This part couples a sheet pallet to the roller chain that drives it in and out of a laser cutter, and passes on up to 3,300 N in either direction. Measured from the pallet's centre line (y) and underside (z), it sits on the end of a steel tube at y = 870 mm, which is open, 100 mm wide and 80 mm high with 4 mm walls. The chain is a 10B-1 centred at y = 894 mm: pitch 15.875 mm, rollers 10.16 mm, 9.6 mm between plates that are 14.7 mm high; its pins run 0.9 mm above z = 0 on one pallet and 0.9 mm below on the other. A track lies under the chain at z = −10 mm, a fixed guard above at z = 45 mm, and the pallet must lift off the chain upward; 200 a year, in slag dust.

Because the pallet must lift off, the link engages like a short rack. An 8 mm blade enters the 9.6 mm between the chain's plates, with seven seats at chain pitch and six teeth between them. The seats are 10.5 mm wide for the 10.16 mm rollers.

The teeth end 1.5 mm above the track. The chain cannot sink far enough for a roller to slip under them, so the pallet cannot jump a pitch. If two teeth shared the whole pull with the chain lying on the track, bending would be greatest 1.3 mm up the seats' corner radius: 1,650 N x 5.2 mm / 43.6 mm³ = 197 MPa, within the 225 MPa at which S235 plate 30 mm thick yields. But a chain lengthened by wear bears on one tooth alone, which then takes all 3,300 N: 394 MPa, 75% over the yield of S235. The link is therefore made of S690QL, which yields at 690 MPa, 1.75 times this stress.

Above the blade, a solid body from z = 9 to 40 mm bridges from the tube to the chain. It clears the higher chain's plates by 0.75 mm and the guard by 5 mm. It is 100 mm long, so it meets both side walls of the open tube.

The link is milled from S690QL plate 30 mm thick. Milling gives the seats an accurate pitch, and the steel welds to the tube with preheating.

CAD program (CadQuery, mm):

```python
"""Tow link, milled from S690QL plate. Its six teeth reach through the chain to just above the track, so that no roller can pass under them."""

import cadquery as cq

PALLET_END = 100
PALLET_HALF = 870
PALLET_LIFT = 10
CHAIN_PITCH = 15.875
CHAIN_ROLLER = 10.16
CHAIN_Y = 894

TOW_T = 8
TOW_Z0 = 1.5 - PALLET_LIFT
TOW_STEP = 9
TOW_Z1 = 40
TOW_SEAT = CHAIN_ROLLER + 0.34

y0, y1 = CHAIN_Y - TOW_T / 2, CHAIN_Y + TOW_T / 2
seat_bottom, seat_top = -20, 1 + TOW_SEAT / 2

seats = (
    cq.Workplane("XZ", origin=(0, y1, (seat_bottom + seat_top) / 2))
    .rarray(CHAIN_PITCH, 1, 7, 1)
    .rect(TOW_SEAT, seat_top - seat_bottom)
    .extrude(TOW_T)
    .edges("|Y")
    .fillet(5)
)

link = (
    cq.Workplane("YZ")
    .polyline([(PALLET_HALF, TOW_STEP), (y0, TOW_STEP), (y0, TOW_Z0), (y1, TOW_Z0), (y1, TOW_Z1), (PALLET_HALF, TOW_Z1)])
    .close()
    .extrude(PALLET_END / 2, both=True)
    .cut(seats)
)

result = link
```
